Design a finger latch that keeps a filter lid shut on a pool robot.

- Datum: axis of the lid's curve; z outward, y down the slope, x across, mm.
- It hangs under the lid: two 2.9 screws from below at (±35, 41), seats at z 169.
- It passes through an opening in the lid 40.6 wide, from y 43 to 57.3.
- It hooks under the hood's edge, which ends at y 48. The edge's underside is at z 187 there.
- The outer skin is at z 193 by the hook. A finger must reach the latch from below and push it up the slope.
- One-finger force: under 25 N. Closes by pressing the lid down.
- Many thousand cycles, in chlorinated water and sun.
- 24,000 a year.

A spring leaf in one piece with foot, hook and finger pad needs no pivot or metal spring. Acetal suits it, since it bends often without tiring. It must be a UV-stabilised copolymer: plain acetal turns brittle in the sun, and chlorine attacks the homopolymer sooner.

The foot is 2.5 mm thick and is screwed under the lid. From it the leaf rises 17.6 mm to the hook, 1.6 mm thick and 56 mm wide. Barbs on both sides of the pad reach 1.1 mm under the hood's edge. Their outer faces slope, so the lid snaps shut when pressed.

The pad stands about 5 mm proud of the skin and has a lip for the fingertip. Pushed there, about 6 mm above the hook, the leaf needs roughly 21 N to clear the edge, at a strain below 1%.

The pad is 40 mm wide where it passes the lid. Its flanks taper, so that the mould's halves can shut along them without a slide.

CAD program (FreeCAD, mm):

```python
"""Latch. A leaf that stands on its foot under the lid. The finger pushes the pad uphill, and both barbs leave the hood's ledge."""

import math
import FreeCAD as App
import Part
from FreeCAD import Vector

WALL = 2.5
THIN = 2
SHUT_OFF = 4  # degrees: edges along which the halves of a mould shut on each other
PLAY = 0.3
SMALL = dict(d=2.9, pilot=2.3, clear=3.2, boss=6.2, pocket=6.2)
HOOD_R = 199
LID_SUNK = 0.3
MOUTH_END = 48
LATCH_W, LATCH_END, LATCH_TOP_H = 40, 57, 198.5
LATCH_FOOT_H = 169
LATCH_T = 1.6
LATCH_LEAN = 2.4
LATCH_CATCH = 1.1
LATCH_BARB_W = 8
LATCH_SCREWS = [(35, 41), (-35, 41)]


def prism(points, x0, x1):
    """A profile of (y, z) points, extruded from x0 to x1."""
    corners = [Vector(x0, y, z) for y, z in points]
    return Part.Face(Part.makePolygon(corners + corners[:1])).extrude(Vector(x1 - x0, 0, 0))


LEDGE = LID_SUNK + WALL + 0.1  # depth of the ledge that the lid lies on
LATCH_FACE = MOUTH_END - PLAY  # the spring leaf's outer face
LATCH_BASE_W = LATCH_W + 0.4  # the pad is LATCH_W wide where it passes the lid
CATCH_H = math.sqrt((HOOD_R - LEDGE - WALL - 0.3) ** 2 - (MOUTH_END + LATCH_CATCH) ** 2) - 0.35


def pad_taper():
    """The room between the flanks of the latch's pad, along which its mould shuts."""
    z1 = LATCH_TOP_H + 1
    low = LATCH_BASE_W / 2
    high = low - (z1 - CATCH_H) * math.tan(math.radians(SHUT_OFF - 1))
    corners = [Vector(x, LATCH_FACE - 15, z) for x, z in [(-low, CATCH_H), (low, CATCH_H), (high, z1), (-high, z1)]]
    return Part.Face(Part.makePolygon(corners + corners[:1])).extrude(Vector(0, 30, 0))


root, foot, barb = LATCH_FACE - LATCH_LEAN, LATCH_FOOT_H - WALL, MOUTH_END + LATCH_CATCH
back, (screw_x, screw_y) = LATCH_FACE - LATCH_T, LATCH_SCREWS[0]
leaf = [(back, CATCH_H), (root - LATCH_T, LATCH_FOOT_H), (root, LATCH_FOOT_H)]

foot_l, foot_w = 2 * screw_x + 8, 2 * (root - screw_y)
latch = Part.makeBox(foot_l, foot_w, WALL, Vector(-foot_l / 2, screw_y - foot_w / 2, foot))
latch = latch.makeFillet(2, [e for e in latch.Edges if e.BoundBox.ZLength > WALL / 2])
for x, y in LATCH_SCREWS:
    latch = latch.cut(Part.makeCylinder(SMALL["clear"] / 2, WALL + 2, Vector(x, y, foot - 1)))

parts = []
for i in (1, -1):
    parts.append(prism(leaf + [(LATCH_FACE - 0.6, CATCH_H - 4.5), (barb, CATCH_H - 0.8), (barb, CATCH_H)],
                       i * LATCH_BASE_W / 2, i * (LATCH_W / 2 + LATCH_BARB_W)))
parts.append(prism(leaf + [(LATCH_FACE, CATCH_H)], -LATCH_BASE_W / 2, LATCH_BASE_W / 2))

top, lip = LATCH_TOP_H, LATCH_END - THIN
pad = prism([leaf[0], (LATCH_FACE, CATCH_H), (LATCH_FACE + 0.15, top - WALL), (lip - 0.1, top - WALL - 1.6), (lip, top - 8.5), (LATCH_END, top - 8.5),
             (LATCH_END - 0.1, top - 3), (LATCH_END - 1, top - 2), (back + 1, top), (back + 0.2, top - 0.8)], -LATCH_W, LATCH_W)
parts.append(pad.common(pad_taper()))

result = latch.multiFuse(parts).removeSplitter()
Part.show(result)
```
